- Guides the flux of a 50 Hz autotransformer that runs continuously in a cupboard at 40 °C.
- Highest voltage: 285 V across 226 turns.
- Insulation, windings and tapes are wound through and around it. They add 14 mm at the outside, 21 mm in the bore and 16.5 mm on each end face.
- The finished winding lies flat, parallel to the wall. It must pass over a hub 69 mm across, fit inside a rim 228 mm across, and be no more than 127 mm high.
- It is clamped along its axis with about 1 kN.
- The complete cabinet must stay under 30 kg, so that two fitters can hang it, and may give off 300 W in all.
- 3,000 are needed a year.

285 V on 226 turns is 1.26 V a turn. At 50 Hz the section must keep the flux below saturation at that voltage.

I choose a ring wound from 0.3 mm grain-oriented strip. The flux then follows the rolling direction all the way round and crosses no joint, so the steel can work at a high flux density and the core stays light.

The ring is 194 outside, 116 inside and 90 high, a section of 39 x 90 = 3,510 mm². That gives 1.26/(4.44 x 50 x 0.00351) = 1.62 T, or about 1.67 T in the steel between the layers' coatings. At 80 high it would be 1.88 T, too close to saturation.

With its windings the ring becomes 222 across and 123 high, with a bore of 74, which fits hub, rim and height. It weighs about 13 kg (1.71 dm³ x 7.65), the largest single share of the 30.

The strip is wound on a mandrel, tack-welded, and annealed to remove the winding stresses, which would raise the loss.

CAD program (OpenSCAD, mm):

```openscad
// Core.

$fn = 192;

CORE = [58, 97, 90];  // inside radius, outside radius, height

eps = 0.01;

module ring(inside, outside, height) {
    difference() {
        cylinder(r = outside, h = height, center = true);
        cylinder(r = inside, h = height + 2 * eps, center = true);
    }
}

ring(CORE[0], CORE[1], CORE[2]);
```
